- Pin that locates a microplate on the deck of a small bench vehicle. It must also guide in a plate that comes down up to 1.5 mm off its place.
- Deck: aluminium, 4 mm thick here, with a 4.00 mm through hole. The housing's rim lies against the deck's underside, so nothing may stand out below.
- Plate: the hole's axis lies 2 mm outside the line that the plate's edge may reach.
- Heights above the deck: the plate travels in at 15.5 mm and must clear the pin by 2 mm. It then sinks to rest at 6.5 mm. Its flange is 2.4 mm high.
- Load: at worst the plate's whole weight, 6.4 N, pushing sideways at the tip.
- Surroundings: dew, and wiping with 70% ethanol.
- Eight to a vehicle, 1,200 a year.

The pin is turned from 303 stainless, which cuts freely and stands dew and ethanol once passivated.

It is 4.03 mm thick, a press fit of 0.03 mm in the deck's hole. Of its 17.5 mm, 4 mm fill the deck, so the foot ends flush, and 13.5 mm stand above. That leaves the 2 mm asked under a travelling plate. A 0.3 mm chamfer starts the foot in the hole.

The lead-in is one flat, ground at 20° to the axis on the side that faces the plate. It sets the tip back by 1.5 mm and ends 9.4 mm above the deck. A seated flange reaches only 6.5 + 2.4 = 8.9 mm, so it lies wholly against the full cylinder and the flat doesn't loosen the nest. The rest of the tip's edge is rounded by 1 mm.

At the deck, 6.4 N x 13.5 mm on 6.4 mm³ gives about 13 MPa, which is little for this steel.

The part in OpenSCAD (millimetres):

```openscad
// Nest pin.

$fn = 96;

DECK_T = 2.5;
SPIGOT = 1.5;
PRESS = 0.03;
PIN_D = 4;
PIN_H = 13.5;
PIN_TIP = 1;
PIN_SEAT_L = DECK_T + SPIGOT;
LEAD_IN = 1.5;
LEAD_ANGLE = 20;
LEAD_Z = PIN_H - LEAD_IN / tan(LEAD_ANGLE);

module pin(height, tip, seat) {  // pressed in until its foot is flush
    r = (PIN_D + PRESS) / 2;
    chamfer = 0.3;
    steps = $fn / 4;
    rotate_extrude()
        polygon(concat(
            [[0, -seat], [r - chamfer, -seat], [r, -seat + chamfer]],
            [for (i = [0 : steps])
                let (a = 90 * i / steps)
                [r - tip + tip * cos(a), height - tip + tip * sin(a)]],
            [[0, height]]
        ));
}

difference() {
    pin(PIN_H, PIN_TIP, PIN_SEAT_L);
    // lead-in
    translate([(PIN_D + PRESS) / 2, 0, LEAD_Z])
        rotate([0, 90 - LEAD_ANGLE, 0])
            translate([-PIN_H / 2, -PIN_D, 0])
                cube([PIN_H, 2 * PIN_D, PIN_D]);
}
```
